- Rolls on a tree stem and gives its length to a sensor, free of any drive slip.
- Datum: the wheel's axis, 35 mm above the crown of the stem channel at rest.
- It must stand at least 40 mm below the crown, through a slot 23 mm wide and 160 mm long.
- Bearing in its centre: 52 mm outside, 15 mm wide; its outer ring turns with the wheel.
- Two arm plates, 19 mm apart, hold the axle.
- A gear-tooth sensor with two channels looks at the wheel's side, 57 mm from the axis.
- Pressed on the stem with about 0.6 kN; stem speed up to 4.9 m/s.
- Bark, resin, ice, branch stubs.
- 60 a year.

Grip without slip is the point, so the rim is a star: 34 teeth, almost 8 mm deep, with tips under 2 mm wide that bite through bark and ice. Their roots have 2 mm radii. The 160 mm diameter puts the tips 45 mm below the crown.

Stubs and grit would soon round mild steel. I use 450 HB wear plate, which a laser cuts to the finished outline, and bore only the centre. At 15 mm it is as wide as the bearing and leaves 2 mm to each arm plate. The bore is 51.98 mm, a light press, because the turning outer ring would creep in a loose seat.

The sensor needs steel and gaps, so 20 holes of 11 mm lie on a 57 mm radius, with 7 mm of steel between them. One hole passes for about 24 mm of stem; two channels split that into about 6 mm.

CAD program (CadQuery, mm):

```python
"""Measuring wheel. The sensor in its arm counts the ring of holes."""

import math
import cadquery as cq

STOUT = 15
IDLER_BEARING = (25, 52, 23)  # of the tracks' idlers; the wheel's own bearing has the same outside, but is 15 wide
BEARING_SEAT = IDLER_BEARING[1] - 0.02  # N7
WHEEL = 160
WHEEL_TEETH = 34
WHEEL_TOOTH = 9
WHEEL_HOLES = 20
WHEEL_HOLE = 11
WHEEL_HOLE_RADIUS = 57


def polar(length, angle):
    return length * math.cos(math.radians(angle)), length * math.sin(math.radians(angle))


tooth = 360 / WHEEL_TEETH
star = [corner for k in range(WHEEL_TEETH) for corner in (
    polar(WHEEL / 2, k * tooth - 0.6), polar(WHEEL / 2, k * tooth + 0.6), polar(WHEEL / 2 - WHEEL_TOOTH, (k + 0.5) * tooth))]

result = (
    cq.Workplane("XY")
    .polyline(star)
    .close()
    .extrude(STOUT)
    .edges("|Z")
    .filter(lambda e: math.hypot(e.Center().x, e.Center().y) < WHEEL / 2 - WHEEL_TOOTH / 2)
    .fillet(2)
    .faces(">Z")
    .workplane(origin=(0, 0, 0))
    .hole(BEARING_SEAT)
    .polarArray(WHEEL_HOLE_RADIUS, 0, 360, WHEEL_HOLES)
    .hole(WHEEL_HOLE)
)
```
